Design the turning disc of a spring-closed holding brake in a motor. When the power fails, springs of 790 N clamp it between two flat steel rings; it must then hold 12 N m at standstill.

- Hub: a square of 34 mm across flats, its corners turned to 44 mm. The disc slides along it and is put on by hand, without a clear view. Rocking on the hub must stay under 0.5° in all.
- Rings: one has a 34 mm bore, the other 52 mm, and both are at least 88 mm outside. With the brake open they stand 6.2 ± 0.03 mm apart, and the disc needs 0.15 to 0.25 mm of free gap in total.
- Four spacers leave a clear circle of 71 mm round the disc.

It runs free at up to 2,000 rpm, dry and warm. 3,000 a year.

The gap fixes the thickness: 6.2 less 0.2 gives 6 mm, and the tolerance left is ± 0.02. A pressing cannot hold that, so I hot-press the disc from a phenolic friction compound and face it afterwards.

The diameter is 70 mm, as large as the spacers allow with 0.5 mm to spare. The mean rubbing radii are about 30.4 mm on the ring with the large bore and 27 on the other. At a friction of 0.4 that holds 0.4 × 790 × 0.0574 = 18 N m. The 12 N m needs a friction of 0.27, so the lining must stay free of grease.

The square hole is milled to 34.1 mm. The hub's flats reach 14 mm from their middle, so 0.05 mm a side lets the disc turn 0.2° each way, 0.4° in all. Corner radii of 3 mm clear the hub's turned corners. A 0.5 mm lead-in on one face helps it find the hub.

The part in FreeCAD (millimetres):

```python
"""Friction disc. With stock it is the pressing, before it is faced and its square is milled. The lead-in looks toward the hub."""

import math

import FreeCAD as App
import Part
from FreeCAD import Vector

DRAFT = 1.5
LEAD_IN = 0.5
DISC_D, DISC_T, DISC_PLAY, DISC_CORNER_R = 70, 6, 0.1, 3
HUB_FLATS = 34
stock = 0


def rounded_square(side, radius, z):
    """Wire of a square with rounded corners, standing on a corner, at height z."""
    reach = (side / 2 - radius) * math.sqrt(2)
    arcs = []
    for angle in (90, 180, 270, 360):
        a = math.radians(angle)
        centre = Vector(reach * math.cos(a), reach * math.sin(a), z)
        arcs.append(Part.makeCircle(radius, centre, Vector(0, 0, 1), angle - 45, angle + 45))
    edges = []
    for i, arc in enumerate(arcs):
        edges.append(Part.makeLine(arcs[i - 1].Vertexes[-1].Point, arc.Vertexes[0].Point))
        edges.append(arc)
    return Part.Wire(edges)


side = HUB_FLATS + DISC_PLAY - 2 * stock
height = DISC_T + stock
disc = Part.makeCone(DISC_D / 2, DISC_D / 2 - height * math.tan(math.radians(DRAFT)), height)
for start, taper in ((0, -1 if stock else 0), (DISC_T - LEAD_IN - stock, -45)):
    radius = DISC_CORNER_R - stock
    growth = (height - start) * math.tan(math.radians(-taper))
    bottom = rounded_square(side, radius, start)
    top = rounded_square(side + 2 * growth, radius + growth, height)
    disc = disc.cut(Part.makeLoft([bottom, top], True, True))

result = disc.removeSplitter()
Part.show(result)
```
